Four separate arms meet near the middle of a racing quadcopter, and this piece presses their roots down onto a plate 1.2 mm thick that lies 4 mm below it. From the craft's centre, with x across and y along, M3 screws come up at (±15.25, ±15.25) and (±26.2, ±34.9) mm, each with a steel nut 5.5 mm across flats on top, tightened to about 1,200 N. The arms are 12 mm wide and run outward through the outer screws. A 20 mm battery strap passes underneath along y = 0 and drops through slots whose inner edges are 21.9 mm either side of the centre; it is threaded from above. Where the strap passes, only the two plates join front to rear, and a hard landing puts 920 N lengthwise in this one. Yearly need: 300, as light as possible.

Only the arm roots need covering, so the plate is an X. Each finger follows its arm, ends in a 6 mm radius round the outer nut and swells to 7.25 mm round the inner one. I rout it from 1.2 mm 7075-T6 sheet and anodise it.

The sides curve in to a waist 32.1 mm wide. Even at the strap's edges, 10 mm from the middle, the plate stops 1.7 mm short of the slots, so the strap can be threaded from above. A window of 14 by 22 mm lightens the centre and leaves a bar 9 mm wide on each side. If a landing on one corner sends the whole 920 N through one bar, it sees 85 MPa, far below the 500 MPa or so at which this alloy yields. The holes are 3.2 mm and chamfered underneath, so the plate finds all eight screws as it comes down.

The part in FreeCAD (millimetres):

```python
"""Clamp plate. The X that lies on the arms' roots."""

from math import acos, atan2, cos, hypot, pi, sin, sqrt
import FreeCAD as App
import Part
from FreeCAD import Vector

MOTOR_X, MOTOR_Y = 72, 96
ARM_ANGLE = atan2(MOTOR_Y, MOTOR_X)
CORNERS = [(-1, 1), (-1, -1), (1, -1), (1, 1)]  # rear right, front right, front left, rear left, as the pilot flies it
STACK = 30.5  # standard M3 flight-controller pattern
STACK_X = STACK_Y = STACK / 2
BOLT_RADIUS = 43.6  # outer arm screws, on the arms' centre lines
BOLT_X, BOLT_Y = BOLT_RADIUS * cos(ARM_ANGLE), BOLT_RADIUS * sin(ARM_ANGLE)
SCREW_HOLE = 3.2  # ISO 273 fine, so that the arms keep their angle
LEAD_IN = 0.3
PLATE_T = 1.2
ARM_W = 12
ROOT_R = 7.25  # round the stack screw, on arm and clamp plate
BLEND_R = 2
CLAMP_EDGE = 23
CLAMP_WAIST_R = 14
CLAMP_WINDOW_W, CLAMP_WINDOW_L, CLAMP_WINDOW_R = 14, 22, 4


def contour(discs):
    """The face inside lines and arcs that run anticlockwise round discs (x, y, r); a negative r is a hollow."""
    normals = []
    for (x0, y0, r0), (x1, y1, r1) in zip(discs, discs[1:] + discs[:1]):
        lean = (r0 - r1) / hypot(x1 - x0, y1 - y0)
        normals.append(atan2(y1 - y0, x1 - x0) - acos(round(lean) if abs(lean) > 1 - 1e-9 else lean))
    arcs = []
    for k, (x, y, r) in enumerate(discs):
        first, last = normals[k - 1], normals[k]
        turn = (last - first) % (2 * pi) if r > 0 else -((first - last) % (2 * pi))
        arcs.append([Vector(x + r * cos(a), y + r * sin(a), 0) for a in (first, first + turn / 2, last)])
    edges = []
    for k, (start, middle, end) in enumerate(arcs):
        if (start - arcs[k - 1][2]).Length > 1e-6:
            edges.append(Part.LineSegment(arcs[k - 1][2], start).toShape())
        edges.append(Part.Arc(start, middle, end).toShape())
    return Part.Face(Part.Wire(edges))


def across_x(discs):
    return [(x, -y, r) for x, y, r in reversed(discs)]


def across_y(discs):
    return [(-x, y, r) for x, y, r in reversed(discs)]


def leg(hypotenuse, other):
    return sqrt(hypotenuse**2 - other**2)


def lead_in(part, holes, z):
    """The mouths of the screw holes at that height."""
    circles = [e for e in part.Edges if isinstance(e.Curve, Part.Circle) and len(e.Vertexes) == 1]
    return [e for e in circles if any((e.Curve.Center - Vector(x, y, z)).Length < 0.01 for x, y in holes)]


STACK_HOLES = [(sx * STACK_X, sy * STACK_Y) for sx, sy in CORNERS]
BOLT_HOLES = [(sx * BOLT_X, sy * BOLT_Y) for sx, sy in CORNERS]

finger_r, notch_y = ARM_W / 2, CLAMP_EDGE + BLEND_R
finger = [
    (STACK_X, STACK_Y, ROOT_R),
    (BOLT_X, BOLT_Y, finger_r),
    ((notch_y * cos(ARM_ANGLE) - finger_r - BLEND_R) / sin(ARM_ANGLE), notch_y, -BLEND_R),
]
right = across_x(finger) + [(STACK_X + leg(ROOT_R + CLAMP_WAIST_R, STACK_Y), 0, -CLAMP_WAIST_R)] + finger
window_x, window_y = CLAMP_WINDOW_W / 2 - CLAMP_WINDOW_R, CLAMP_WINDOW_L / 2 - CLAMP_WINDOW_R
window = contour([(sx * window_x, sy * window_y, CLAMP_WINDOW_R) for sx, sy in CORNERS])

plate = contour(right + across_y(right)).extrude(Vector(0, 0, PLATE_T))
plate = plate.cut(window.extrude(Vector(0, 0, PLATE_T)))
for x, y in STACK_HOLES + BOLT_HOLES:
    plate = plate.cut(Part.makeCylinder(SCREW_HOLE / 2, PLATE_T + 2, Vector(x, y, -1)))
plate = plate.makeChamfer(LEAD_IN, lead_in(plate, STACK_HOLES + BOLT_HOLES, 0))

result = plate
Part.show(result)
```
